- Finger knob for the spring-loaded index plunger of a grinding fixture. The user pulls it out 4 mm, then turns it a quarter to park the plunger.
- Datum: the bevelled face of the upright, from which the plunger's stem stands out square.
- Collar: 11 mm in diameter, loose on the stem, its top 9.4 mm from the face. The knob has to hold it against the stem's shoulder.
- Stem: M5 thread, standing 5 mm beyond the collar.
- Pull: 9 N at rest, 15 N drawn out (estimates), many times a day.
- Fingers are wet with coolant and oil.
- 1,000 a year; nothing near it limits its size.

Oily fingers have to pull 15 N and then twist, so the knob needs an edge to hook behind and a rough rim. At 16 mm in diameter it stands 2.5 mm proud of the 11 mm collar all round. The rim is knurled.

It is 9 mm long. The M5 thread is 6.3 mm deep for a stem that stands out 5 mm, so the knob tightens on the collar before the stem reaches the end of the thread. The hole stops 1.5 mm short of the outer face, which stays closed to grit. That takes a flat bottom, as drawn: the point of a common 118° drill would go 1.26 mm deeper and leave only 0.24 mm, so the 4.2 mm core hole is finished with a flat-bottomed drill.

Every parking turn could also unscrew the knob, so it is set with thread-locker.

The load is far too small to choose the steel. Free-cutting bar turns, knurls and taps quickly, and blackening gives some protection from rust.

The model, in OpenSCAD:

```openscad
// Plunger knob. z = 0 is its face on the collar, 9.4 mm from the upright's bevelled face; z points outward, away from the upright.

$fn = 96;

EDGE = 0.5;  // usual chamfer
PITCH = 0.8;
CORE = 4.2;
STEM_M = 5;
BUTTON_D = 16;
BUTTON_T = 9;
BUTTON_TAP = 6.3;
eps = 0.01;

module chamfered_cylinder(d, h, c) {
    rotate_extrude()
        polygon([
            [0, 0], [d / 2 - c, 0], [d / 2, c],
            [d / 2, h - c], [d / 2 - c, h], [0, h]
        ]);
}

module knob() {  // the rim's diamond knurl is rolled on the lathe and drawn plain
    difference() {
        chamfered_cylinder(BUTTON_D, BUTTON_T, EDGE);
        translate([0, 0, -eps])
            cylinder(d = STEM_M, h = BUTTON_TAP + eps);
        translate([0, 0, -eps])
            cylinder(d = CORE, h = BUTTON_TAP + 1.5 * PITCH + eps);
    }
}

knob();
```
